- Job: close a small gearbox from above, steady the free ends of five fixed steel pins and carry the output shaft's upper bush.
- Datum: output axis, z in the product's heights. The tray's rim is at z 117.5, with 2 mm locating pegs at (6, ±27.4).
- Pins, with end height and top of gear: 2 mm at (-55.8, -8.1), 126.0 and 124.2; 2 mm at (-42.4, -6.2), 126.0 and 124.0; 2 mm at (-40.9, 6.2), 126.0 and 121.7; 3 mm at (-27.5, 7.8), 120.4 and 117.1; 3 mm at (-27.5, -7.6), 116.6 and 113.2.
- Motor pinion at (-57, 0.3): top at z 119.6, shaft end at 120.
- Bush: 11 mm outside, 8 mm long, 14 mm flange facing down at z 108.2.
- A wheel of 24.5 mm radius turns above, its rim from z 120 up and its hub, 12 mm across, from z 119.3.
- Screws: four of 2.9 mm at (18.5, ±22.7) and (-12, ±27.2) go through lid and tray into the housing; two of 2.2 mm at (-51, 16.8) and (-52, -18.6) hold the lid on the tray.
- The housing's cover passes about 1 mm above the end of the first pin. Two of its screw posts, 6.2 mm across, stand at the lid's edge at (-34.5, ±23).
- Load: up to 514 N on the last pin from the teeth of both its meshes, 835 N at stall. Greased, dry inside.
- 20,000 a year.

Pins held at one end only would lean under tooth load, so the lid catches all five. It is moulded in PA6-GF30, the stiff choice for thin walls near loaded bearings.

Most of it is a plate 1.6 mm thick, which stays 0.9 mm under the turning wheel's rim. Hoods rise only where gears need them: to z 124.7 inside over the second and third gears and the first one's upper teeth, and to 120.3 over the motor pinion, which also keeps that pinion on its shaft. Bosses reach down to the short last pin and to the bush; bosses or the plate itself stop the gears 0.1 to 0.4 mm above their tops.

Five pins and two pegs from another moulding never line up exactly. The holes for the three most loaded pins have 0.1 mm of room, the first two pins and the pegs 0.2 mm. Each pin hole has a 0.3 mm lead-in, so the lid drops on by hand.

The part in FreeCAD (millimetres):

```python
"""Gear lid."""

import math
import FreeCAD as App
import Part
from FreeCAD import Vector

draft = 0.6
plan_a = 74
shell_screws = [(x, y) for x in (-34.5, 34.5) for y in (-23, 23)]
stages = [(0.5, 10, 24, 98), (0.5, 10, 44, 188), (0.5, 10, 40, 263), (0.5, 10, 44, 187), (0.75, 11, 30, 90), (1, 11, 46, 195.4)]
shift = 0.3
pinion_z = [(116.4, 119.6), (121.6, 124.2), (117.2, 122), (113.2, 117.4), (108.1, 113.5), (100.2, 107.6)]  # the fourth gear's pinion reaches over the output gear's tips, and is shorter than the fifth wheel so that it clears them as the gears float
wheel_z = [(116.6, 119), (122, 124), (117.4, 121.7), (113.5, 117.1), (107.6, 113.2), (100.3, 107.3)]
gear_pins = [(2, 14, 112), (2, 18, 108), (2, 18, 108), (3, 20, 100.4), (3, 20, 96.6)]  # diameter, length, foot
pin_room, peg_d, peg_room, lead_in = (0.2, 0.2, 0.1, 0.1, 0.1), 2, 0.2, 0.3  # in the lid's holes; the three pins that carry the most load have the close ones
case_wall = 1.6
rim_z = 117.5
hood_z = 124.7
inner_r, outer_r, notch_fillet = case_wall / 2, 1.5 * case_wall, 1  # where the case's walls meet its floors, and where its bays meet
mount_ears = [(18.5, -22.7), (18.5, 22.7), (-12, -27.2), (-12, 27.2)]
lid_ears, pegs = [(-51, 16.8), (-52, -18.6)], [(6, -27.4), (6, 27.4)]
motor_d = 24.4
boss_relief = 7
clip_t = 0.7


def polar(r, angle, about=(0, 0)):
    return about[0] + r * math.cos(math.radians(angle)), about[1] + r * math.sin(math.radians(angle))


def heading(start, end):
    return math.degrees(math.atan2(end[1] - start[1], end[0] - start[0]))


axles = [(0, 0)]  # place of the motor, the five compound gears and the output gear
for module, small, large, bearing in stages[::-1]:
    axles = [polar(module * (small + large) / 2, bearing, axles[0]), *axles]
wheel_r = [module * (large / 2 + 1 - shift) for module, _, large, _ in stages]
upper_bush_z = wheel_z[-1][1] + clip_t + 0.2


def post(at, z0, z1, d, lean=draft, turn=0):
    """A round boss or hole, d across at z0, that narrows toward z1. turn moves its seam, to hide it in a neighbour."""
    h = abs(z1 - z0)
    r1 = d / 2 - h * math.tan(math.radians(lean))
    base, way = Vector(*at, z0), Vector(0, 0, math.copysign(1, z1 - z0))
    body = Part.makeCone(d / 2, r1, h, base, way) if lean else Part.makeCylinder(d / 2, h, base, way)
    return body.rotated(base, Vector(0, 0, 1), turn) if turn else body


def case_bays():
    """The round bays of the gear case: centre and radius inside."""
    return [(axles[0], motor_d / 2 + 0.3), *((at, r + 0.55) for at, r in zip(axles[1:], wheel_r))]


def slot(at, angle, z, r):
    """The outline of an ear: round about at, and about a point 3 further in."""
    inner = polar(-3, angle, at)
    a, b, c = (Vector(*polar(r, angle + side, at), z) for side in (90, 0, -90))
    d, e, f = (Vector(*polar(r, angle + side, inner), z) for side in (-90, 180, 90))
    return Part.Wire([Part.Arc(a, b, c).toShape(), Part.makeLine(c, d), Part.Arc(d, e, f).toShape(), Part.makeLine(f, a)])


def ear(at, z0, z1, d):
    """A screw ear with its web to the nearest bay."""
    centre, r = min(case_bays(), key=lambda bay: math.dist(bay[0], at) - bay[1])
    angle = heading(centre, at)
    inset = (z1 - z0) * math.tan(math.radians(draft))
    return Part.makeLoft([slot(at, angle, z0, d / 2), slot(at, angle, z1, d / 2 - inset)], True, True)


def bay_block(bays, z0, z1, grow, notch, edge=0.0):
    """Round bays run together: at z0 their radii are larger by grow, and they narrow toward z1. notch rounds the creases between them, and edge the end at z1."""
    posts = [post(at, z0, z1, 2 * (r + grow), turn=heading(at, near)) for (at, r), (near, _) in zip(bays, [bays[1], *bays])]
    block = posts[0].fuse(posts[1:]).removeSplitter()
    block = block.makeFillet(notch, between(block, z0, z1))
    if edge:
        block = block.makeFillet(edge, between(block, z1 - 0.1, z1 + 0.1))
    return block


def between(shape, z0, z1):
    """The edges whose middles lie between two levels."""
    return [e for e in shape.Edges if z0 + 0.01 < e.CenterOfMass.z < z1 - 0.01]


def rooted(block, z, way=1, radius=inner_r):
    """A block that stands on the level z (way 1) or hangs from it (way -1), with a fillet round its root."""
    ground = post((0, 0), z, z - way, 4 * plan_a, 0)
    flared = block.fuse(ground).removeSplitter()
    root = [e for e in between(flared, z - 0.1, z + 0.1) if e.Length < 4 * plan_a]  # not the rim of the ground
    return flared.makeFillet(radius, root).cut(ground)


def boss(at, z0, z1, d):
    return rooted(post(at, z0, z1, d), z0, math.copysign(1, z1 - z0))


def make_hoods(low_hood, high_hood, low, top):
    """The two hoods, with a fillet where they meet."""
    high_block = bay_block(high_hood, top, hood_z + case_wall, case_wall - 0.15, notch_fillet, outer_r - 0.15)
    low_block = bay_block(low_hood, top, low + case_wall, case_wall - 0.15, notch_fillet, case_wall)
    hoods = high_block.fuse(low_block).removeSplitter()
    joint = []
    for e in between(hoods, top, hood_z):
        middle = Part.Vertex(e.valueAt((e.FirstParameter + e.LastParameter) / 2))
        if all(block.distToShape(middle)[0] < 0.01 for block in (high_block, low_block)):
            joint.append(e)
    return hoods.makeFillet(inner_r, joint)


def make_gear_lid():
    bays, top = case_bays(), rim_z + case_wall
    low = pinion_z[0][1] + 0.7  # keeps the motor pinion on
    low_hood, high_hood = [(axles[0], 7), bays[1]], [(axles[1], 4.2), bays[2], bays[3]]
    mouths = [pinion_z[1][1] + 0.1, wheel_z[1][1] + 0.1, wheel_z[1][1] + 0.3, rim_z, wheel_z[4][1] + 0.2]  # of the pins' holes
    ends = [hood_z + case_wall, *(foot + length + 0.2 for _, length, foot in gear_pins[1:])]
    hoods = make_hoods(low_hood, high_hood, low, top)
    lid = post((0, 0), rim_z, top, 2 * plan_a).fuse(rooted(hoods, top, radius=inner_r - 0.1)).removeSplitter()
    lid = lid.common(bay_block(bays, rim_z, hood_z + 2 * case_wall, case_wall, notch_fillet))
    lid = lid.fuse([ear(at, rim_z, top, d) for ears, d in ((mount_ears, 6.4), (lid_ears, 5), (pegs, 4.4)) for at in ears]).removeSplitter()
    lid = lid.fuse([post(axles[k], z, sum(gear_pins[k - 1][1:]) + 1.4, 5.2, turn=180) for k, z in ((2, hood_z), (3, hood_z), (4, top))]).removeSplitter()  # caps over the pins; the cover stops the first one
    lid = lid.fuse([boss((0, 0), rim_z, upper_bush_z + 1, 14.6), boss(axles[5], rim_z, mouths[4], 6)]).removeSplitter()
    lid = lid.cut([bay_block(hood, rim_z - 1, z, 0.06, outer_r, inner_r) for hood, z in ((low_hood, low), (high_hood, hood_z))]).removeSplitter()
    side = stages[2][3]
    lid = lid.fuse([post(at, hood_z, z, 4.6, turn=side) for at, z in zip(axles[1:4], mouths)]).removeSplitter()
    keeper = post(polar(-3.4, side, axles[3]), hood_z, wheel_z[2][1] + 0.2, 3, turn=side - 180)
    lid = lid.fuse(rooted(keeper, hood_z, -1)).removeSplitter()  # keeps the third gear down
    for at, (d, _, _), room, mouth, end in zip(axles[1:], gear_pins, pin_room, mouths, ends):
        lid = lid.cut([post(at, mouth, end, d + room, 0), post(at, mouth, mouth + lead_in, d + room + 2 * lead_in, 45)])
    lid = lid.cut([
        Part.makeCone(6, 5.47, 0.8, Vector(0, 0, upper_bush_z + 0.6)),
        Part.makeCylinder(5.47, 6.8, Vector(0, 0, upper_bush_z + 1.4)),
        Part.makeCylinder(4.3, top - upper_bush_z - 8.2, Vector(0, 0, upper_bush_z + 8.2)),
    ])  # upper bush
    lid = lid.cut([post(at, rim_z, top, d, 0) for ears, d in ((mount_ears, 3.2), (lid_ears, 2.5), (pegs, peg_d + peg_room)) for at in ears])
    lid = lid.cut([post(at, rim_z, top, boss_relief, -draft) for at in shell_screws if at[0] < 0])
    return lid.removeSplitter()


result = make_gear_lid()
Part.show(result)
```
